- Holds a motor's speed controller down on the arm of a spraying drone, from below.
- Datum: the arm tube's axis, under the middle of the controller; x along the tube, z up.
- The tube is carbon, 40 mm outside.
- The controller rides on top on two saddles at x ±26. Four M4 screws come up through its feet at x ±26, y ±31; the feet end at z +2.
- The controller weighs under 0.5 kg and sees up to 4 g, with steady rotor vibration.
- It must not bite into the tube, and must come off with a hexagon key.
- Spray, sun and washing. 4,000 a year.

At 4 g the controller pulls with only 20 N, so the strap's job is to keep a steady grip under vibration. Glass-filled nylon is stiff enough for that, doesn't rust and is kinder to carbon than a metal band.

Two half rings, 18 mm wide and 3 mm thick, sit right under the saddles, so each pair of screws squeezes the tube between a saddle and a ring. Side rails, 68 x 16 x 3 mm, tie the rings together. That makes one part to handle in place of two loose clips, and gives the four screw heads flat seats outside the rings.

The rails' tops lie at the tube's axis, 2 mm below the controller's feet. The screws therefore close on the tube before the rails can reach the feet. With bare rails that gap is too wide: at 1 N m an M4 screw pulls with about 1,250 N, 8 mm outside the ring, and bends the 18 x 3 mm root to 370 MPa, where damp glass-filled nylon breaks at some 110 MPa. So the rails have a round pad on top about each screw hole, 10 mm across and 1.7 mm high. The feet then stop the rails after 0.3 mm of bending. Rail and ring together give that much at about 120 N a screw when damp and 200 N when dry, so the root bears some 60 MPa at most (200 N x 8 mm / 27 mm³). The four screws still grip the tube with over 400 N, and the rest of their pull goes into the feet. Since the rings are no more than half circles, the moulding lifts straight off its core without slides.

The part in build123d (millimetres):

```python
"""Controller strap."""

from functools import cache
from math import radians, tan
from build123d import *

UP, DOWN = (0, 0, 1), (0, 0, -1)
RIGHT = (1, 0, 0)
SIDES = (1, -1)
ON_BASE = (Align.CENTER, Align.CENTER, Align.MIN)
CLEARANCE = {3: 3.4, 4: 4.5, 5: 5.5, 6: 6.6}
TUBE_D = 40
ESC_X = -129
ESC_SADDLES = (ESC_X - 26, ESC_X + 26)
ESC_SCREWS = [(x, y) for x in ESC_SADDLES for y in (-31, 31)]
STRAP_W, STRAP_T, STRAP_EAR = 18, 3, -3
STRAP_PAD = (10, 1.7)  # diameter, height: the controller's feet stop the rails after 0.3 mm of bending


def facing(at, way):
    """A place at a point, its z axis along way."""
    return Plane(at, z_dir=way).location


def outline(points, plane=Plane.XY, radius=0, grow=0):
    """A polygon on a plane, grown all round and with round corners."""
    corners = [Vector(point) for point in points]
    if sum(a.cross(b).Z for a, b in zip(corners, corners[1:] + corners[:1])) < 0:
        corners.reverse()
    normals = [(b - a).normalized().cross(Vector(UP)) for a, b in zip(corners, corners[1:] + corners[:1])]
    grown = [at + (m + n) * (grow / (1 + m.dot(n))) for at, m, n in zip(corners, normals[-1:] + normals, normals)]
    with BuildSketch(plane) as sketch:
        Polygon(*grown, align=None)
        if radius:
            fillet(sketch.vertices(), radius)
    return sketch.sketch


def pad(at, length, width, radius=0, plane=Plane.XY):
    """A rectangle about a point of a plane, with round corners."""
    with BuildSketch(plane.offset(at[2])) as sketch, Locations(at[:2]):
        RectangleRounded(length, width, radius) if radius else Rectangle(length, width)
    return sketch.sketch


def pegs(points, way, d, length, draft=0, mode=Mode.ADD):
    """Round bosses or bores from these points along way; draft narrows them."""
    with Locations(*(facing(at, way) for at in points)):
        if draft:
            return Cone(d / 2, d / 2 - length * tan(radians(draft)), length, align=ON_BASE, mode=mode)
        return Cylinder(d / 2, length, align=ON_BASE, mode=mode)


def spun(profile, mode=Mode.ADD):
    """A profile of (radius, z) points, revolved about z."""
    return revolve(outline(profile, Plane.XZ), Axis.Z, mode=mode)


@cache
def make_esc_strap():
    """Two half rings under the tube, tied by side rails. Origin on the tube's axis under the rotor; the controller's middle is at x = -129."""
    outer = TUBE_D / 2 + STRAP_T
    with BuildPart() as ring:
        spun([(0, -STRAP_W / 2), (TUBE_D / 2, -STRAP_W / 2), (outer, 1 - STRAP_W / 2), (outer, STRAP_W / 2 - 1), (TUBE_D / 2, STRAP_W / 2), (0, STRAP_W / 2)])
    with BuildPart() as strap:
        add([Pos(x, 0, 0) * Rot(0, 90, 0) * ring.part for x in ESC_SADDLES])
        split(bisect_by=Plane.XY, keep=Keep.BOTTOM)
        for side in SIDES:
            extrude(pad((ESC_X, side * 28.3, 0), 68, 16, 3), STRAP_EAR, taper=2)
        pegs([(ESC_X - 50, 0, 0)], RIGHT, TUBE_D, 100, mode=Mode.SUBTRACT)
        pegs([(x, y, 0) for x, y in ESC_SCREWS], UP, *STRAP_PAD, draft=2)
        pegs([(x, y, STRAP_PAD[1]) for x, y in ESC_SCREWS], DOWN, CLEARANCE[4], STRAP_PAD[1] - STRAP_EAR, mode=Mode.SUBTRACT)
    return strap.part


result = make_esc_strap()
```
